Under the roof of a box-shaped figure, one rail carries the rear edge of the plate that holds the neck's motor and, later, a head. The datum is the middle of the rail's axis. Side rails, 20 mm square, have their inner faces at ±130 mm; an M5 screw comes through each on the axis and stands 11 mm into the room between them. A flat packer under the neck plate lies 10 mm above the axis and is held by M5 screws at ±25 mm, whose exact place is set when the neck is lined up. The motor's case is 15 mm in front of the axis. A 100 N push on the head, 185 mm above the plate's underside, is shared with a front rail 90 mm away. One rail a year is needed, for indoor use.

The push gives 100 x 0.185 = 18.5 N m, so this rail takes 18.5 / 0.09 = 206 N up or down, half at each packer screw. Each half acts 105 mm from a side rail: 103 x 0.105 = 10.8 N m. In 20 mm slotted profile, 737 mm³, that is 15 MPa.

I use 6063-T6 profile because the packer's screws can then go into sliding nuts in the top slot, and the neck can be lined up before they are tightened. Half its width is 10 mm, which leaves 5 mm to the motor.

The bar is sawn to 260 mm and both ends are tapped M5, 14 mm deep, for screws that enter 11 mm. It has no cross holes, so the full section carries the load.

The part in build123d (millimetres):

```python
"""Box roof rail. It is drawn along z from one end, with +x up; the middle of its axis, the brief's datum, is at z = 130."""

import math
from build123d import *

X = Vector(1, 0, 0)
Y = Vector(0, 1, 0)
Z = Vector(0, 0, 1)
DOWN = (Align.CENTER, Align.CENTER, Align.MAX)
BAR, HALF = 20, 10
SLOT, LIP, SLOT_DEPTH, CAVITY, WEB, CORE_HOLE = 6, 1.6, 6, 11, 1.7, 4.2
BAR_EDGE = 1
SEAT, GRIP = HALF - SLOT_DEPTH, BAR - SLOT_DEPTH  # from a bar's axis to the floor of its slot, where a screw head bears; and the metal under that head
M5 = 5
M5_CLEAR = 5.5
M5_SINK = 9
TAP_DEPTH = 14
M3 = 3
M3_CLEAR = 3.4
DECK_Z = 510  # top of the outriggers
HUB_BOLTS = (85, 140)
BEAM_BOLTS = (120, 160)
RINGS = {  # bolted crossed roller rings: bore, outside, width, roller circle, inner and outer bolt circle, holes, thread, its clearance hole, counterbore and its depth
    "Turntable": (55, 120, 15, 85, 65, 105, 8, M5, M5_CLEAR, 9.5, 5.4), "Waist": (20, 70, 12, 41.5, 28, 57, 6, M3, M3_CLEAR, 6.5, 3.3)}
GAUGE = 55  # from the middle of an outrigger to the axis of each bar
REACH_X, REACH_Y = 530, 555
DEPTH = 110
FRONT = HALF
BACK = DEPTH - HALF
WAIST_Z, SHOULDER_Z = 710, 955
WAIST_RAIL_Z, TOP_Z = WAIST_Z - HALF, SHOULDER_Z - HALF
SIDE_RAIL_Z = WAIST_RAIL_Z - HALF
SPINE_X, LOWER_Z, SHOULDER_X = 25, 880, 180
END_RAIL_X = SHOULDER_X - HALF
PLATE_T = 6
WAIST_RING_D, _, WAIST_RING_B, _, WAIST_INNER_PCD, WAIST_OUTER_PCD, WAIST_HOLES, *_, WAIST_RING_SINK = RINGS["Waist"]
WAIST_HUB_T = 3
WAIST_HUB_Z = WAIST_Z + PLATE_T + WAIST_RING_B
FLOOR_Z = WAIST_HUB_Z + WAIST_HUB_T + PLATE_T  # the torso stands here
RACK_X, RACK_TOP, UPRIGHT_W, LOW_CROSSBAR_Z, POST_TOP = 210, 1390, 40, 825, 890
RACK_IN, POST_X = RACK_X - UPRIGHT_W, RACK_X - HALF
CLEVISES = {"Small clevis": (16, 20, 24, 6.5), "Large clevis": (20, 26, 25, 9)}  # bore of its cylinder, width, pin height, lug radius
FORK_L = 45
ELBOW_TRAVEL = 92
ELBOW_LEVER, SPREAD_LEVER, SPREAD_LEVER_ANGLE = 20, 32, 30
KNUCKLES = {  # stem, lever, its angle from the stem toward the back, screw
    "Elbow knuckle": (24, ELBOW_LEVER, 180 - ELBOW_TRAVEL / 2, "Frame screw"),
    "Shoulder knuckle": (40, SPREAD_LEVER, SPREAD_LEVER_ANGLE, "Screw M5x40")}
ELBOW_REACH, SPREAD_REACH = 160, 161  # from a hinge back to the pin of its cylinder
ARM_HUB_STEM = 25
LUG_L = 34
RINGS["Neck"] = RINGS["Waist"]  # the head's spigot stands on a ring like the waist's, and the motor only turns it
SHOULDER_PLATE_BOLTS = (46, 72)
UPPER_ARM = 200
BROAD_HINGE_X = SPINE_X + HALF + CLEVISES["Small clevis"][2] + SPREAD_REACH
BROAD_RAIL_X = BROAD_HINGE_X - FORK_L
BROAD_END_RAIL_X = BROAD_RAIL_X - BAR
LADDER = 212
LADDER_TIE_Z = 66
CHEST_BAR_BOTTOM = 725
CHEST_BAR_FIX = (765, 850)
BOX_X, BOX_DEPTH, BOX_BOTTOM, STAGGER = 140, 230, 775, 6  # STAGGER lets the screws of a corner pass each other
BOX_FLOOR_Z = BOX_BOTTOM + HALF
MULLION_X = 62
BOX_UPPER_ARM = 185
BOX_FOREARM = 190
SPLICE_GAP = 4
SPLICE_HOLES = (18, 46)
TALL_MID_Z = 825
TALL_HANGER_X = 26
TALL_STUB = 125
TALL_UPPER_ARM = 220
TALL_FOREARM = 135


def cut_bar(start, end, tapped="", *holes):
    """A length of profile between two coordinates, tapped M5 at its "start", "end" or "both".
    Each hole is (coordinate, face): the face is counterbored for the screw's head; "X" and "Y" are plain through holes."""
    way = math.copysign(1, end - start)
    return dict(length=abs(end - start), tapped=[e for e in ("start", "end") if tapped in (e, "both")], holes=[((at - start) * way, face) for at, face in holes])


def both(*places, face="+X"):
    return [(s * at, face) for at in places for s in (-1, 1)]


INSIDE, BOX_INSIDE = GAUGE - HALF, BOX_X - HALF
STEM = {name: row[0] for name, row in KNUCKLES.items()}
MAIN_HOLES = both(*BEAM_BOLTS) + both(REACH_X - FRONT, REACH_X - BACK, POST_X, face="-X")
BARS = {
    # outriggers and rack
    "Rack beam": cut_bar(-REACH_X, REACH_X, "", *MAIN_HOLES, *both(RACK_IN + HALF, face="-X")),
    "Post beam": cut_bar(-REACH_X, REACH_X, "", *MAIN_HOLES),
    "Outrigger": cut_bar(GAUGE + HALF, REACH_Y, "", *((y, "+X") for y in HUB_BOLTS), (REACH_Y - FRONT, "-X"), (REACH_Y - BACK, "-X")),
    "Left upright": cut_bar(DECK_Z, RACK_TOP, "start", (RACK_TOP - HALF, "+X"), (LOW_CROSSBAR_Z, "+X"), (POST_TOP - HALF, "-Y")) | dict(double=True),
    "Right upright": cut_bar(DECK_Z, RACK_TOP, "start", (RACK_TOP - HALF, "+X"), (LOW_CROSSBAR_Z, "+X"), (POST_TOP - HALF, "+Y")) | dict(double=True),
    "Rack crossbar": cut_bar(-RACK_IN, RACK_IN, "both"),
    "Rack post": cut_bar(DECK_Z, POST_TOP, "start", (POST_TOP - HALF, "+X")),
    "Cross rail": cut_bar(-INSIDE, INSIDE, "both"),
    # pedestals
    "Left pedestal post": cut_bar(DECK_Z, WAIST_Z, "start", (WAIST_RAIL_Z, "+X"), (SIDE_RAIL_Z, "-Y")),
    "Right pedestal post": cut_bar(DECK_Z, WAIST_Z, "start", (WAIST_RAIL_Z, "+X"), (SIDE_RAIL_Z, "+Y")),
    "Side rail": cut_bar(BAR, DEPTH - BAR, "both"),
    "Single cylinder rail": cut_bar(-GAUGE - HALF, GAUGE + HALF, "", *both(GAUGE), (0, "+X")),
    # slim and broad torsos
    "Spine post": cut_bar(FLOOR_Z, TOP_Z - HALF, "both", (LOWER_Z, "+X")),
    "Clevis spine post": cut_bar(FLOOR_Z, TOP_Z - HALF, "both", (LOWER_Z, "+X"), (TOP_Z - SPREAD_LEVER, "+X")),
    "Lower shoulder rail": cut_bar(SPINE_X + HALF, SHOULDER_X, "start", (END_RAIL_X, "+X")),
    "Slim shoulder rail": cut_bar(SPINE_X - HALF, SHOULDER_X, "", (SPINE_X, "Y"), (END_RAIL_X, "+X")),
    "Motor rail": cut_bar(BAR, DEPTH - BAR, "both", *((y, "+X") for y in SHOULDER_PLATE_BOLTS)),
    "Broad shoulder rail": cut_bar(SPINE_X - HALF, BROAD_RAIL_X, "end", (SPINE_X, "Y"), (BROAD_END_RAIL_X, "+X")),
    "Chest bar": cut_bar(CHEST_BAR_BOTTOM, SHOULDER_Z, "", *((z, "+X") for z in CHEST_BAR_FIX)),
    # arms, measured from the joint above
    "Slim upper arm": cut_bar(ARM_HUB_STEM, UPPER_ARM - LUG_L, "both"),
    "Inner ladder bar": cut_bar(STEM["Shoulder knuckle"], LADDER, "both", (LADDER_TIE_Z, "X")),
    "Outer ladder bar": cut_bar(0, LADDER, "end", (LADDER_TIE_Z, "+X")),
    # box figure
    "Front waist post": cut_bar(FLOOR_Z, BOX_BOTTOM, "both"),
    "Rear waist post": cut_bar(FLOOR_Z, BOX_BOTTOM + STAGGER, "both"),
    "Box post": cut_bar(BOX_BOTTOM, SHOULDER_Z, "", (BOX_FLOOR_Z, "+X"), (TOP_Z, "+X"), (BOX_FLOOR_Z + STAGGER, "+Y"), (TOP_Z - STAGGER, "+Y")),
    "Box front floor rail": cut_bar(-BOX_INSIDE, BOX_INSIDE, "both", *both(SPINE_X), *both(MULLION_X, face="-X")),
    "Box wall rail": cut_bar(-BOX_INSIDE, BOX_INSIDE, "both", *both(MULLION_X)),
    "Box roof rail": cut_bar(-BOX_INSIDE, BOX_INSIDE, "both"),
    "Box middle rail": cut_bar(-BOX_INSIDE, BOX_INSIDE, "both", *both(SPINE_X)),
    "Box side rail": cut_bar(BAR, BOX_DEPTH - BAR, "both", (BACK, "+X")),
    "Mullion": cut_bar(BOX_BOTTOM + BAR, SHOULDER_Z - BAR, "both"),
    "Box upper arm": cut_bar(ARM_HUB_STEM, BOX_UPPER_ARM - SPLICE_GAP, "start", *((BOX_UPPER_ARM - at, "+X") for at in SPLICE_HOLES)),
    "Box forearm": cut_bar(SPLICE_GAP, BOX_FOREARM, "", *((at, "+X") for at in SPLICE_HOLES)),
    # tall figure
    "Left tall post": cut_bar(DECK_Z, SHOULDER_Z, "start", (TOP_Z, "+X"), (TALL_MID_Z, "+X"), (TOP_Z - HALF, "-Y"), (SIDE_RAIL_Z, "-Y")),
    "Right tall post": cut_bar(DECK_Z, SHOULDER_Z, "start", (TOP_Z, "+X"), (TALL_MID_Z, "+X"), (TOP_Z - HALF, "+Y"), (SIDE_RAIL_Z, "+Y")),
    "Tall hanger rail": cut_bar(-INSIDE, INSIDE, "both", *both(TALL_HANGER_X)),
    "Tall upper arm": cut_bar(ARM_HUB_STEM, TALL_UPPER_ARM - FORK_L, "both", (TALL_UPPER_ARM - ELBOW_REACH, "+X")),
    "Tall forearm": cut_bar(STEM["Elbow knuckle"], TALL_FOREARM, "both"),
    "Tall arm stub": cut_bar(ARM_HUB_STEM, TALL_STUB, "start")}


def seat(at, way, across=None):
    """A place whose z runs along way."""
    return (Plane(origin=at, z_dir=way) if across is None else Plane(origin=at, x_dir=across, z_dir=way)).location


def drill_all(places, diameter, depth):
    """Inside a BuildPart: a pattern of such holes, each place a point and a way."""
    if places:
        with Locations([seat(at, way) for at, way in places]):
            Cylinder(diameter / 2, depth, align=DOWN, mode=Mode.SUBTRACT)


def profile_outline(width=BAR):
    """The corners of the slotted profile, anticlockwise."""
    slope = WEB / math.sqrt(2)
    half_slot = [(SLOT / 2, 0), (SLOT / 2, LIP), (CAVITY / 2, LIP), (CAVITY / 2, HALF - CAVITY / 2 - slope), (SEAT - slope, SLOT_DEPTH)]
    slot = [(-u, depth) for u, depth in half_slot] + half_slot[::-1]
    points = []
    for quarter, (reach, span) in enumerate([(width, BAR), (BAR, width)] * 2):
        side = [(reach / 2 - depth, middle + u) for middle in profile_cores(span) for u, depth in slot] + [(reach / 2, span / 2)]
        for _ in range(quarter):
            side = [(-y, x) for x, y in side]
        points += [(round(x, 3), round(y, 3)) for x, y in side]
    return points


def profile_cores(width):
    return [k * BAR + HALF - width / 2 for k in range(width // BAR)]


def profile_void():
    """The room between the two cores of the double profile."""
    slope, roof = WEB / math.sqrt(2), HALF - LIP
    quarter = [(HALF - SEAT, SEAT - slope), (HALF - CAVITY / 2 - 2 * slope, CAVITY / 2 + slope), (HALF - CAVITY / 2 - 2 * slope, roof)]
    top = quarter + [(-x, y) for x, y in quarter[::-1]]
    return [(round(x, 3), round(y, 3)) for x, y in top + [(-x, -y) for x, y in top]]


def bar_width(name):
    return UPRIGHT_W if BARS[name].get("double") else BAR


def bar_holes(name):
    """Each cross hole of a bar: its mouth, the way that this faces, the metal that it passes and the depth of its counterbore."""
    width = bar_width(name)
    holes = []
    for z, face in BARS[name]["holes"]:
        way = {"X": X, "Y": Y}[face[-1]] * (-1 if face[0] == "-" else 1)
        through = width if face[-1] == "X" else BAR
        holes.append((Vector(0 if face[-1] == "X" else width / 2 - HALF, 0, z) + way * through / 2, way, through, through - GRIP if len(face) > 1 else 0))
    return holes


def bar_threads(name):
    width = bar_width(name)
    return [(Vector(x, 0, 0), -Z) if end == "start" else (Vector(x, 0, BARS[name]["length"]), Z) for end in BARS[name]["tapped"] for x in profile_cores(width)]


def profile_section(width):
    with BuildSketch() as section:
        Polygon(*profile_outline(width), align=None)
        fillet(section.vertices().group_by(lambda v: round(abs(v.X) + abs(v.Y), 3))[-1], BAR_EDGE)
        with Locations([(x, 0) for x in profile_cores(width)]):
            Circle(CORE_HOLE / 2, mode=Mode.SUBTRACT)
        if width > BAR:
            Polygon(*profile_void(), align=None, mode=Mode.SUBTRACT)
    return section.sketch


name = "Box roof rail"

width = bar_width(name)
with BuildPart() as bar:
    extrude(profile_section(width), amount=BARS[name]["length"])
    drill_all(bar_threads(name), M5, TAP_DEPTH)
    drill_all([(at, way) for at, way, _, _ in bar_holes(name)], M5_CLEAR, width)
    for depth in {hole[3] for hole in bar_holes(name)} - {0}:
        drill_all([(at, way) for at, way, _, sunk in bar_holes(name) if sunk == depth], M5_SINK, depth)

result = bar.part
```
